At the free end of a lead screw sits a soft end stop, and this part closes it. The screw's end is 4.95 mm in diameter with a 0.2 mm chamfer, so its end face, our datum, is 4.55 mm across; it has an M3 thread. A rubber washer, 5 × 11 × 2 mm, lies round the screw's end and finishes level with that face; a thrust bearing lies behind the washer.

When the carriage overruns, it pushes bearing and washer outward against this part with 200 N. The part must hold the washer over its whole face without squeezing it beforehand. It turns with the screw inside a 15 mm bore in the carriage and must not touch it. Dust and mild cleaner reach it. Quantity: 300 a year.

A plain disc does the job: 11 mm across, to back the rubber washer over its full width, and 2 mm clear of the bore all round. It clamps on the screw's end face, which is level with the washer, so the rubber is held but not compressed until the carriage arrives.

One central M3 countersunk screw holds it. At 3 mm thickness the head sinks in fully, and about 1.3 mm of straight hole remains beneath the cone. The hole is 3.4 mm, smaller than the screw's end, so metal meets metal there.

It is turned from 303 stainless bar, countersunk and parted off in one chucking. The outer edge has a 0.4 mm chamfer.

CAD program (CadQuery, mm):

```python
"""Stop disc."""

import cadquery as cq

LEAD_IN = 0.4
CLEAR = {2: 2.4, 2.5: 2.9, 3: 3.4, 6: 6.6}
STOP_D = 11
STOP_H = 3


def countersunk(wp, d, head=None):
    """A hole for an ISO 10642 screw, or for one with that head."""
    return wp.cskHole(CLEAR[d], head or 2.24 * d, 90)


disc = (
    cq.Workplane("XY")
    .circle(STOP_D / 2)
    .extrude(STOP_H)
    .faces(">Z")
    .edges()
    .chamfer(LEAD_IN)
)
disc = countersunk(disc.faces(">Z").workplane(origin=(0, 0, STOP_H)), 3)

result = disc
```
